Each end of a cart's welded frame needs a cross wall, 800 a year, joining two 6.35 mm girders (outer faces ±226 mm from centre, 24 mm tabs at heights 100 and 240 above the ground) and the end of a 4.76 mm floor plate (underside at 37), which is welded to its inner face, under a deck at 312.5 and 7.9 mm side rails beyond ±220; at the rear, 12.7 mm castor shelves, top at 140.7, bring 2 kN a side, and corner posts meet it at ±286. A 386 × 203 mm panel and a 336 mm wide tray must pass out above height 75, and hatch latches at (±202, 193) turn behind it and grip 21 mm higher. It also takes 14 mm tabs of hatch rests (4.76 thick, ±215, 157) and cover lugs (3 thick, ±250, 224), M5 camera-housing screws at (±203, 90 and 150), M5 bracket screws passing at (±30, 58), and 12 mm grommets at (±243, 249 and 284).

The panel settles the opening. I make it 390 mm wide and 206 mm high, from 75 to 281 mm up, so the panel passes with 2 mm a side and 3 mm in height. At the latches the opening widens to ±217 mm between heights 178 and 208. The latch can turn there, and its grip point at 214 still lands on steel.

The wall is a flat laser-cut plate of 6.35 mm S235. That thickness gives the M5 housing screws almost eight turns of thread without nuts. Slots with 0.2 mm of play take the tabs of girders and rests, and the thinner lugs lie on the floor of slightly higher slots, so the frame locates itself for welding.

Below the castor shelves the plate reaches ±232 mm. It steps in to ±226 mm at the shelf's thickness, so the shelf can run past and be welded. At the top, only the middle rises between the side rails to the deck. Cut edges are broken because hands reach through, and the wall is powder-coated with the frame.

The part in build123d (millimetres):

```python
"""End wall."""

import math
from build123d import *

SHEET_T = 3.04
RIB_T = 4.76
WEB_T = 6.35
RAIL_T = 7.94
DECK_T = 9.53
ARM_T = 12.7
CLEAR = {3: 3.4, 4: 4.5, 5: 5.5, 6: 6.6, 8: 9, 16: 17}  # ISO 273 clearance holes
HEIGHT = 322
LAMP_Z = 249
LATCH_Y = 202
LATCH_Z = 193
LATCH_ROOM = 15
DECK_Z = HEIGHT - DECK_T
WEB_Y = 226
BAY_Y = WEB_Y - WEB_T
FLOOR_Z, FRAME_Z = 37, DECK_Z - RAIL_T
TAB_L = 24
SHORT_TAB = 14
TAB_PLAY = 0.2
WALL_TABS_Z = (100, 240)
REST_TAB_Z = 157
WALL_END_Y = 286
SILL_Z = 75
PORTAL_Y = 195
PORTAL_Z = 281
SMALL_GROMMET_D = 12
LUG_Z = 224
REST_Y = 215
LUG_Y = 250
SENSOR_WAY_Z = 284
BOX_WAY_Y = 243
CAMERA_FOOT_SCREWS = [(30, 58), (-30, 58)]
POCKET_SCREWS = [(y, z) for y in (203, -203) for z in (90, 150)]
CASTER_H = 128
SHELF_Z = CASTER_H + ARM_T
CUT = Mode.SUBTRACT


def outline(*corners):
    """A face through corners (x, y) or (x, y, radius)."""
    points, runs, edges = [Vector(c[0], c[1]) for c in corners], [], []
    for k, corner in enumerate(corners):
        p = points[k]
        if len(corner) == 2:
            runs.append((p, p))
            continue
        a, b = (points[k - 1] - p).normalized(), (points[(k + 1) % len(points)] - p).normalized()
        half = math.acos(a.dot(b)) / 2
        reach = corner[2] / math.tan(half)
        runs.append((p + a * reach, p + (a + b).normalized() * corner[2] * (1 / math.sin(half) - 1), p + b * reach))
    for run, after in zip(runs, runs[1:] + runs[:1]):
        if len(run) == 3:
            edges.append(Edge.make_three_point_arc(*run))
        if (after[0] - run[-1]).length > 1e-6:
            edges.append(Edge.make_line(run[-1], after[0]))
    face = Face(Wire(edges))
    return face if face.normal_at().Z > 0 else outline(*corners[::-1])


def both_sides(*corners):
    """Corners, and their mirror images about x = 0."""
    return [*corners, *((-c[0], *c[1:]) for c in corners[::-1])]


def around(x, y, points):
    return [(x + a, y + b) for a, b in points]


def holes(d, points):
    """Round holes in the open sketch."""
    with Locations(*points):
        Circle(d / 2, mode=CUT)


def slots(length, width, points):
    """Slots for tabs in the open sketch; a thin plate lies on the floor of a slot that is high enough to cut."""
    high = max(width, RIB_T)
    with Locations(*around(0, (high - width) / 2, points)):
        Rectangle(length + TAB_PLAY, high + TAB_PLAY, mode=CUT)


low, high, end = LATCH_Z - LATCH_ROOM, LATCH_Z + LATCH_ROOM, LATCH_Y + LATCH_ROOM
with BuildPart() as wall:
    with BuildSketch():
        add(outline(*both_sides((WEB_Y + 6, FLOOR_Z + 2), (WEB_Y + 6, CASTER_H), (WEB_Y, CASTER_H), (WEB_Y, SHELF_Z), (WALL_END_Y, SHELF_Z),
                                (WALL_END_Y, FRAME_Z), (BAY_Y, FRAME_Z), (BAY_Y, DECK_Z))))
        add(outline(*both_sides((PORTAL_Y, SILL_Z, 6), (PORTAL_Y, low), (end, low, 12), (end, high, 12), (PORTAL_Y, high), (PORTAL_Y, PORTAL_Z, 6))), mode=CUT)
        slots(WEB_T, TAB_L, both_sides(*((WEB_Y - WEB_T / 2, z) for z in WALL_TABS_Z)))
        slots(SHORT_TAB, SHEET_T, both_sides((LUG_Y, LUG_Z + SHEET_T / 2)))
        slots(RIB_T, SHORT_TAB, both_sides((REST_Y, REST_TAB_Z)))
        holes(5, POCKET_SCREWS)
        holes(CLEAR[5], CAMERA_FOOT_SCREWS)
        holes(SMALL_GROMMET_D, both_sides((BOX_WAY_Y, LAMP_Z), (BOX_WAY_Y, SENSOR_WAY_Z)))
    extrude(amount=WEB_T)

result = wall.part
```
